At the end of each leg of a print head stand, a levelling foot with an M12 x 1.75 stem screws in from below and is locked by a nut 18 mm across flats. The stem reaches between 30 and 60 mm into this part as the stand is levelled, and its end should stay covered. The leg is mild steel plate, 4.76 mm thick, and meets the part's side over a height of 56 mm; the foot carries up to 180 N, and 600 parts a year are required.

Since the leg is mild steel plate, I turn this part from mild steel bar and weld it to the leg's end.

It is 64 mm long. That hides the stem's end by 4 mm even with the foot fully in, and leaves 4 mm above and below the leg for the weld. The diameter of 22 mm gives the lock nut a full seat, and leaves 4.75 mm of wall round the bore, close to the leg's own thickness.

Only the lower 24 mm is threaded, twice the screw's diameter and far more than 180 N needs. The stem fills that length at every setting. Above it the bore opens to 12.5 mm, so the stem runs free and the tap has a short way to go.

The thread is cut after welding, because the weld's heat would pull a finished one out of shape. Both outer rims have a 0.5 mm chamfer.

The part in build123d (millimetres):

```python
"""Foot boss."""

from build123d import *

LEAD_IN = 0.5
BOSS_D = 22
BOSS_L = 64
BOSS_THREAD = 24
BOSS_BORE = 12.5
ON_FLOOR = (Align.CENTER, Align.CENTER, Align.MIN)
CUT = Mode.SUBTRACT


def discs(d, z0, z1, points=((0, 0),), mode=Mode.ADD):
    with Locations(*[(x, y, min(z0, z1)) for x, y in points]):
        Cylinder(d / 2, abs(z1 - z0), align=ON_FLOOR, mode=mode)


def holes(d, z0, z1, points=((0, 0),)):
    discs(d, z0, z1, points, CUT)


def rims(part, d):
    """The round edges of that diameter."""
    return part.edges().filter_by(GeomType.CIRCLE).filter_by(lambda e: abs(2 * e.radius - d) < 1e-4)


with BuildPart() as p:
    discs(BOSS_D, 0, BOSS_L)
    chamfer(rims(p, BOSS_D), LEAD_IN)
    holes(12, 0, BOSS_THREAD)
    holes(BOSS_BORE, BOSS_THREAD, BOSS_L)

result = p.part
```
